A satellite's thruster group is built and tested as one unit, then set on the craft's wall; this is the floor it is built on. With x and y in the floor's top face, four insulating spacers 16 mm across and 8 mm high stand beneath it at (10, ±315) and (150, ±130) mm, each with an M5 screw coming up from the wall and reaching 7 mm past the spacer. A 5 mm blanket on the wall leaves 3 mm free under the floor. A valve with a 68 mm square foot sits at (90, 0); its 42 mm body hangs down through the floor, and its M5 threads are at ±26 mm both ways. The thruster bracket's foot covers x = 120 to 175 over a width of 700 mm, less a notch to x = 128 over y = ±40 that clears the valve, with M5 threads at x = 132, y = ±70 and ±330. Valve, bracket and thrusters weigh 7.2 kg and see 9.4 g along x. Heat loss to space should be small. Eight a year.

The floor links four spacers, a valve and a bracket, and nothing between them needs metal. So it is a bar with arms, cut by laser from 8 mm aluminium 6061-T6 plate, then drilled and tapped.

The bar, 55 mm wide and 700 mm long, lies under the bracket's foot. A 60 mm arm at each end runs back to x = -10 to reach the outer spacers, and an 80 mm arm carries the valve around a 44 mm hole. Corners are rounded at 4 mm. This is less than half the area of a full rectangle, so it weighs about 1.3 kg instead of 2.8 and, left bare, radiates less. The dark paint specified for it must be left off: it radiates about nine times as much as bare aluminium, so the painted floor would lose more heat than a bare full rectangle.

The thickness gives the spacers' screws a full 7 mm of M5 thread. The valve and bracket are screwed from below through 5.5 mm holes, with button heads, whose 2.75 mm fits in the 3 mm over the blanket. With the floor's own weight the load at 9.4 g is 8.5 × 9.4 × 9.81 = 780 N, or about 200 N across each spacer on average.

CAD program (CadQuery, mm):

```python
"""Cluster base. A bar under the bracket, with an arm at each end and one under the valve. z = 0 is its underside; the brief's top face is at z = 8."""

import cadquery as cq

CLEAR = {3: 3.4, 4: 4.5, 5: 5.5, 6: 6.6, 8: 9, 12: 13.5}


def corners_of(x, y, centre=(0, 0)):
    return [(centre[0] + i * x, centre[1] + j * y) for i, j in ((1, 1), (-1, 1), (-1, -1), (1, -1))]


VALVE_X = 90
VALVE_SPOTS = corners_of(26, 26, (VALVE_X, 0))
VALVE_HOLE = 44
BASE_T = 8
BASE_SCREWS = [(x, side * y) for x, y in ((10, 315), (150, 130)) for side in (-1, 1)]
BASE_AFT = -10
BASE_ARM = 60
BASE_SPINE = (50, 40)
CLUSTER_W = 700
CLUSTER_X = 175
CLUSTER_H = 72
CLUSTER_BRACKET = [(120, 0), (CLUSTER_X, 0, 6), (CLUSTER_X, CLUSTER_H, 6), (55, CLUSTER_H)]
CLUSTER_SCREWS = [(132, y) for y in (-330, -70, 70, 330)]


def both_sides(half):
    return half + [(x, -y) for x, y in half[::-1]]


end, bar, (spine, half) = CLUSTER_W / 2, CLUSTER_BRACKET[0][0], BASE_SPINE
edge = [(CLUSTER_X, end), (BASE_AFT, end), (BASE_AFT, end - BASE_ARM), (bar, end - BASE_ARM), (bar, half), (spine, half)]
base = (
    cq.Workplane("XY")
    .polyline(both_sides(edge))
    .close()
    .extrude(BASE_T)
    .edges("|Z")
    .fillet(4)
    .faces(">Z")
    .workplane(origin=(0, 0, BASE_T))
    .pushPoints([(VALVE_X, 0)])
    .hole(VALVE_HOLE)
    .pushPoints(BASE_SCREWS)
    .hole(5)
    .pushPoints(VALVE_SPOTS + CLUSTER_SCREWS)
    .hole(CLEAR[5])
)

result = base
```
